- Locks a robot's hanging side cover, so that one screw at the rear releases it.
- Datum: the corner where the rear panel's outer face and the chassis wall's outer face meet. Sizes in mm.
- The cover has two posts with M5 threads, 80 and 120 ahead of the datum. Their ends face the wall, 5.5 out from it.
- The rear panel holds an M5 nut 21 inboard of the datum; its screw goes in from behind.
- The panel's side lip covers the wall for 48 ahead, and stands 2.5 out.
- The screws in the posts have heads 2.75 high, on the wall's side.
- The cover's position varies by about a millimetre and must be adjustable.
- Works by hand force only. 120 a year.

The screw is at the rear and the posts are round the corner, so the part is an angle: S235 sheet, laser-cut, bent once and zinc plated.

Thickness comes from the gap. The posts end 5.5 mm from the wall; 2 mm sheet leaves 3.5 mm. That clears the panel's lip by 1 mm and lets the 2.75 mm screw heads pass the wall.

The long leg reaches 132 mm ahead of the panel's face and takes two screws, so the strap can't turn on the cover. The short leg lies flat on the outside of the panel, 38.5 mm long overall, with one hole for the locking screw. The strip is 24 mm wide.

All three holes are 6.6 mm for M5 screws. This gives about 0.8 mm of adjustment each way at every screw, enough for the cover's millimetre. No key reaches the posts' screws from outside once the cover hangs, as their heads face inward. So they are first only nipped, with the strap pushed to the rear; the cover is hung and held by hand where it should sit, while the rear screw draws the strap onto the panel. Then the cover comes off again and the posts' screws are tightened.

The model, in build123d:

```python
"""Cover strap. For the left side, about its middle height; the right one is the same, turned over.

x runs forward and y outward; the brief's datum lies at x = -350, y = 271.
"""

from collections import namedtuple
from build123d import *

LOCK_Y, LOCK_Z, LOCK_W, LOCK_SCREW_Y = 274.5, 400, 24, 250  # a strap reaches round the rear panel, where one screw locks the cover from outside
SCREW_POSTS = [(x, LOCK_Z) for x in (-270, -230)]
SKIN = 2
PANEL_X = -350
Thread = namedtuple("Thread", "pitch clear cap button dome key")
M = {3: Thread(0.5, 3.4, 5.5, 5.7, 1.65, 2.5), 4: Thread(0.7, 4.5, 7, 7.6, 2.2, 3), 5: Thread(0.8, 5.5, 8.5, 9.5, 2.75, 4), 6: Thread(1, 6.6, 10, 10.5, 3.3, 5), 8: Thread(1.25, 9, 13, 14, 4.4, 6),
     10: Thread(1.5, 11, 16, 17.5, 5.5, 8)}
DOWN = (Align.CENTER, Align.CENTER, Align.MAX)
CUT = Mode.SUBTRACT


def bent(corners, t, radius):
    """The section of a bent sheet along its middle line, with that inside radius."""
    with BuildSketch() as section:
        with BuildLine():
            FilletPolyline(*corners, radius=radius + t / 2)
        trace(line_width=t)
    return section.sketch


def facing(point, way):
    """The place of a screw or a hole whose head or mouth looks along way."""
    return Plane(point, z_dir=way).location


x, y = PANEL_X - SKIN / 2, LOCK_Y + SKIN / 2
with BuildPart() as strap:
    extrude(bent([(x, LOCK_SCREW_Y - LOCK_W / 2), (x, y), (SCREW_POSTS[-1][0] + LOCK_W / 2, y)], SKIN, SKIN), amount=LOCK_W / 2, both=True)
    with Locations(facing((PANEL_X, LOCK_SCREW_Y, 0), (1, 0, 0)), *[facing((post, LOCK_Y, 0), (0, -1, 0)) for post, _ in SCREW_POSTS]):
        Cylinder(M[6].clear / 2, SKIN, align=DOWN, mode=CUT)  # wide for M5, so that the strap can be set

result = strap.part
```
